Behind a robot's elbow the sheet hood is open at the bottom, between its rear wall and the round motor drum. This part closes that gap and lets two motor cables out. Datum is the elbow axis, x forward, y left, z up, in millimetres. The rear wall is 2 mm steel, 168 wide, its inner face at x = -176 when z = 93, leaning 5° forward as it rises. The drum is 282 across, centred on the axis. Hood sides stand at y = ±88, with soft seal along them and across the drum; the left side is a panel that is screwed on last, after the cables are in. Cables of 10 and 5 mm go down near (-143, 62) in a split grommet for a 28 mm hole; their plugs are larger than that. Load is a tug on a cable, in spray. 300 a year.

The floor joins a steel wall of 2 mm, so it is made of the same 2 mm DC01: laser-cut, folded once on the brake, spot-welded to the wall and painted together with it.

A 20 mm lap turns up at the rear for the welds. The wall leans 5° forward, so the lap is folded through 95° and lies flat against it.

The flat part runs 58 mm forward from the bend and ends about 3 mm from the drum, a gap that the seal can close. At 168 mm wide it leaves 4 mm on each side for the seal.

The cable hole is 28 mm for the grommet. Because the plugs don't fit through it, a 12 mm slot runs from the hole to the left edge, and the 10 mm cable slips in sideways with its plug on. The grommet then locks both cables in the round part. Between its 34 mm lip and the side seal, the grommet leaves about 3 x 12 mm of the slot open to spray, so this is filled from below with silicone once the cables are in. The silicone is a neutral-cure one, which doesn't attack the steel, and it is cut out again when a cable is changed.

The part in CadQuery (millimetres):

```python
"""Hood floor. Spot-welded to the hood's rear wall by its lap, it closes the hood toward the drum; the motor's cables slip in from the left"""

import math
import cadquery as cq


def polar(r, angle, centre=(0, 0)):
    return centre[0] + r * math.cos(math.radians(angle)), centre[1] + r * math.sin(math.radians(angle))


ELBOW_SIDE = 88
HOOD_THICK = 2
HOOD_TOP = 300
HOOD_BACK = -156
HOOD_RAKE = 5
HOOD_FLAP_LONG, HOOD_FLOOR_LONG, HOOD_LAP = 208, 58, 20
HOOD_OUTLET = (-143, 62)
HOOD_OUTLET_D = 28

HOOD_BEND, HOOD_FLAP = HOOD_THICK, 2 * ELBOW_SIDE - 8
HOOD_UNDER = HOOD_TOP - HOOD_THICK
HOOD_KNEE = polar(HOOD_THICK, -HOOD_RAKE, polar(HOOD_FLAP_LONG - HOOD_BEND - HOOD_THICK, 270 - HOOD_RAKE, (HOOD_BACK, HOOD_UNDER - HOOD_BEND)))  # the middle of the floor's bend
HOOD_FLOOR = HOOD_KNEE[1] - HOOD_BEND - HOOD_THICK

lap_start = 180 - HOOD_RAKE
bend_middle = (270 + lap_start) / 2
inner = polar(HOOD_BEND, lap_start, HOOD_KNEE)
outer = polar(HOOD_BEND + HOOD_THICK, lap_start, HOOD_KNEE)

floor = (
    cq.Workplane("XZ")
    .moveTo(HOOD_KNEE[0], HOOD_FLOOR)
    .lineTo(HOOD_KNEE[0] + HOOD_FLOOR_LONG, HOOD_FLOOR)
    .lineTo(HOOD_KNEE[0] + HOOD_FLOOR_LONG, HOOD_FLOOR + HOOD_THICK)
    .lineTo(HOOD_KNEE[0], HOOD_FLOOR + HOOD_THICK)
    .threePointArc(polar(HOOD_BEND, bend_middle, HOOD_KNEE), inner)
    .lineTo(*polar(HOOD_LAP, 90 - HOOD_RAKE, inner))
    .lineTo(*polar(HOOD_LAP, 90 - HOOD_RAKE, outer))
    .lineTo(*outer)
    .threePointArc(polar(HOOD_BEND + HOOD_THICK, bend_middle, HOOD_KNEE), (HOOD_KNEE[0], HOOD_FLOOR))
    .close()
    .extrude(HOOD_FLAP / 2, both=True)
)

outlet = (
    cq.Workplane("XY", origin=(0, 0, HOOD_FLOOR - 1))
    .center(*HOOD_OUTLET)
    .circle(HOOD_OUTLET_D / 2)
    .extrude(HOOD_THICK + 2)
)
slot = (
    cq.Workplane("XY", origin=(0, 0, HOOD_FLOOR - 1))
    .center(HOOD_OUTLET[0], HOOD_FLAP / 2)
    .rect(12, 30)
    .extrude(HOOD_THICK + 2)
)  # what the grommet leaves open of the slot is filled with silicone

result = floor.cut(outlet).cut(slot)
```
